Soft lining for the cuff that holds a patient's lower leg in a walking robot. Each machine needs two, so 60 a year, plus spares.

Take the leg's axis as datum, x outward, y rearward. A rigid shell, 95 mm high, cups the outside and back of the leg. Its inner face is a 54 mm radius with a 30 mm straight at the outside. It ends 35° past the rearmost point, toward the other leg. A 50 mm strap closes round shell and lining at the front.

Typical calves measure about 360 mm round. The leg goes in from the front. The lower leg weighs 6 kg and rests on the lining when the knee is stretched forward. Skin must not meet the shell's edges. The lining comes out for washing between patients, so hook and loop holds it in the shell.

A washable lining that opens for the leg can be one flat strip, so I cut it by laser from faced foam and bend it over a form. No mould is needed, and a spare costs little.

It is 6 mm thick, which leaves an inner radius of 48 mm. With a 30 mm straight on each side, the inside measures 2 x 3.14 x 48 + 60 = 362 mm round, a typical calf.

The strip goes nearly all the way round, so foam also lies under the strap where there is no shell. At the front it stays open by 16°, about 13 mm: there it spreads for the leg, and the strap can still draw it tighter on a thin calf.

At 115 mm it stands 10 mm beyond the shell at top and bottom, which keeps skin off the metal. The leg rests on the foam that the shell backs, 95 mm high and 48 + 48 x sin 35° = 76 mm wide. Its 59 N spread over that is only about 8 kPa, even with no help from the strap.

The part in CadQuery (millimetres):

```python
"""Calf pad."""

import math
import cadquery as cq


def polar(radius, angle):
    return radius * math.cos(math.radians(angle)), radius * math.sin(math.radians(angle))


CUFF_PAD_T = 6
CUFF_FLAT = 30
CALF_CUFF = (54, 115)


def cuff_pad(radius, high):
    """Faced foam, open at the front."""
    inner, gap = radius - CUFF_PAD_T, 8
    half = CUFF_FLAT / 2

    def front(r, angle):
        """A point on the front bends, which share one centre."""
        x, y = polar(r, angle)
        return x, y - half

    return (
        cq.Workplane("XY")
        .workplane(offset=-high / 2)
        # outer skin
        .moveTo(*front(radius, gap - 90))
        .threePointArc(front(radius, (gap - 90) / 2), (radius, -half))
        .lineTo(radius, half)
        .threePointArc((0, half + radius), (-radius, half))
        .lineTo(-radius, -half)
        .threePointArc(front(radius, 225 - gap / 2), front(radius, 270 - gap))
        # inner skin
        .lineTo(*front(inner, 270 - gap))
        .threePointArc(front(inner, 225 - gap / 2), (-inner, -half))
        .lineTo(-inner, half)
        .threePointArc((0, half + inner), (inner, half))
        .lineTo(inner, -half)
        .threePointArc(front(inner, (gap - 90) / 2), front(inner, gap - 90))
        .close()
        .extrude(high)
    )


result = cuff_pad(*CALF_CUFF)
```
